The large claw of a toy crab needs an arm that a child pushes onto the rim of the crab's deck. Origin: the rim at the deck's middle plane; x outward, y up, mm.

- Deck: 1.7 thick, its top edge ramped by 0.7. Ridges 1.82 apart guide the arm for 7 inside the rim. A notch 0.7 deep in the underside starts at x = -8.9.
- Above the deck is the sloping wall of the motor box, from (-8.5,1.9) to (0.3,11.6), running 22° off square to the arm. Nothing may touch it, because the toy shakes.
- Claw: an upright blade 1.7 thick that crosses the arm at (13.5,0), leaning 24° outward. It drops in from above, its own slot, 1.65 wide and open at the bottom, straddling the arm from that point down, and has a notch 0.7 deep in its inner face from 6 above that point.
- Both joints hold against 5 N and come apart by hand.
- Yearly need: 30,000.

The sloping wall shapes this part. A full-length upper finger would run into it, so mine stops 7 mm inside the rim and the shoulder falls away as an ellipse. Only the lower finger runs on, as a 2 mm tongue under the deck, and it carries the 0.5 mm barb to the notch. I estimate a pull-off of about 20 N, to be tested.

The outer end is a disc of 8.4 mm radius, which leaves material on both sides of the cross slot. That slot is 1.65 mm wide for the 1.7 mm claw, with a lead-in on one cheek and a 0.35 mm barb on the other. A narrow relief runs 3.5 mm below its seat so that the cheeks can spring apart.

It is moulded flat in PP, 1.7 mm thick, which suits the ridges and lets barbs and cheeks flex.

The model, in CadQuery:

```python
"""Claw arm."""

from math import cos, hypot, radians, sin, tan
import cadquery as cq

BLADE = 1.7
BLADE_EDGE = 0.4
GRIP = 0.05  # a slot is this much under its mate, against rattle; the barbs do the holding
LEAD_IN = 0.3
HOLD_RAMP, ENTRY_RAMP, BARB_LAND = 55, 25, 0.3  # every barb lets go over the steep ramp, well short of locking itself
LEG_BARB, LEG_CATCH = 0.5, 8.9  # height, and distance from the slot's end, of the barb that holds the deck
CLAW_BARB, CLAW_CATCH = 0.35, 6
LEG_FINGER = 12
ARM_R, ARM_CENTRE, ARM_RISE, ARM_TAIL, ARM_FINGER = 8.4, 11, 0.6, 18.3, 7  # the tail stays clear of the motor box's sloping wall
ARM_TONGUE = 2  # the arm's lower finger runs on under the deck
CLAW_SEAT = 13.5
CLAW_LEAN = 24
RELIEF_W, RELIEF_L = 1.2, 3.5  # lets the cheeks of the arm's cross slot spring


def lean(height, angle):
    return height * tan(radians(angle))


def tail(angle, off=0):
    """The point of the tail's ellipse at a parameter angle, moved outwards by off."""
    c, s = cos(radians(angle)), sin(radians(angle))
    size = hypot(ARM_R * c, ARM_TAIL * s)
    return (ARM_CENTRE + ARM_TAIL * c + off * ARM_R * c / size,
            ARM_RISE + ARM_R * s + off * ARM_TAIL * s / size)


def tail_angle(axis, value, off, low, high):
    """The angle between low and high at which a coordinate of tail(angle, off) falls to value."""
    for _ in range(60):
        middle = (low + high) / 2
        if tail(middle, off)[axis] > value:
            low = middle
        else:
            high = middle
    return (low + high) / 2


def barb(start, height):
    """Corners of a barb, as (along its arm, off its arm): holding ramp, land, entry ramp."""
    crest = start + lean(height, 90 - HOLD_RAMP)
    return [(start, 0), (crest, height), (crest + BARB_LAND, height), (crest + BARB_LAND + lean(height, 90 - ENTRY_RAMP), 0)]


def grip_slot(upper):
    """The slot that takes the deck: open at -x with a lead-in, ending in a round relief at the origin; a barb stands on the lower finger."""
    half, flare = (BLADE - GRIP) / 2, 2 * LEAD_IN
    return (
        cq.Workplane("XY")
        .polyline([(0, half), (flare - upper, half), (-upper - flare, half + flare), (-LEG_FINGER - flare - 0.1, half + flare),
                   (-LEG_FINGER - flare, -half - flare), (flare - LEG_FINGER, -half),
                   *[(-along, off - half) for along, off in reversed(barb(LEG_CATCH, LEG_BARB))], (0, -half)])
        .threePointArc((half, 0), (0, half))
        .close()
        .extrude(BLADE, both=True)
    )


# the tail is elliptical, rounded into the upper finger's tip and into the tongue's underside
under = -BLADE / 2 - ARM_TONGUE
tip_r, tongue_r, heel_r = 1.2, 1, 3
tip = tail_angle(0, tip_r - ARM_FINGER, -tip_r, 90, 180)
heel = tail_angle(1, under - heel_r, heel_r, 180, 270)
arm = (
    cq.Workplane("XY")
    .moveTo(ARM_CENTRE, ARM_RISE + ARM_R)
    .ellipseArc(ARM_TAIL, ARM_R, 90, tip)
    .tangentArcPoint((-ARM_FINGER, tail(tip, -tip_r)[1]), relative=False)
    .lineTo(-ARM_FINGER, 0)
    .lineTo(-LEG_FINGER, 0)
    .lineTo(-LEG_FINGER, under + tongue_r)
    .tangentArcPoint((tongue_r - LEG_FINGER, under), relative=False)
    .lineTo(tail(heel, heel_r)[0], under)
    .tangentArcPoint(tail(heel), relative=False)
    .ellipseArc(ARM_TAIL, ARM_R, heel, 270)
    .threePointArc((ARM_CENTRE + ARM_R, ARM_RISE), (ARM_CENTRE, ARM_RISE + ARM_R))
    .close()
    .extrude(BLADE / 2, both=True)
    .faces("<Z or >Z").edges().fillet(BLADE_EDGE)
)

# cross slot: a lead-in on its outer cheek, a barb on its inner one
half = (BLADE - GRIP) / 2
seat = cq.Workplane("XY", origin=(CLAW_SEAT, 0, 0)).transformed(rotate=(0, 0, -CLAW_LEAN))
cross_slot = (
    seat
    .polyline([(-half, 0), (half, 0), (half, CLAW_CATCH + 0.5), (half + 2, CLAW_CATCH + 2.5), (half, 2 * ARM_R), (-half, 2 * ARM_R),
               *[(off - half, along) for along, off in reversed(barb(CLAW_CATCH, CLAW_BARB))]])
    .close()
    .extrude(BLADE, both=True)
)
relief = seat.slot2D(2 * RELIEF_L, RELIEF_W, 90).extrude(BLADE, both=True)

result = arm.cut(grip_slot(ARM_FINGER)).cut(cross_slot).cut(relief)
```
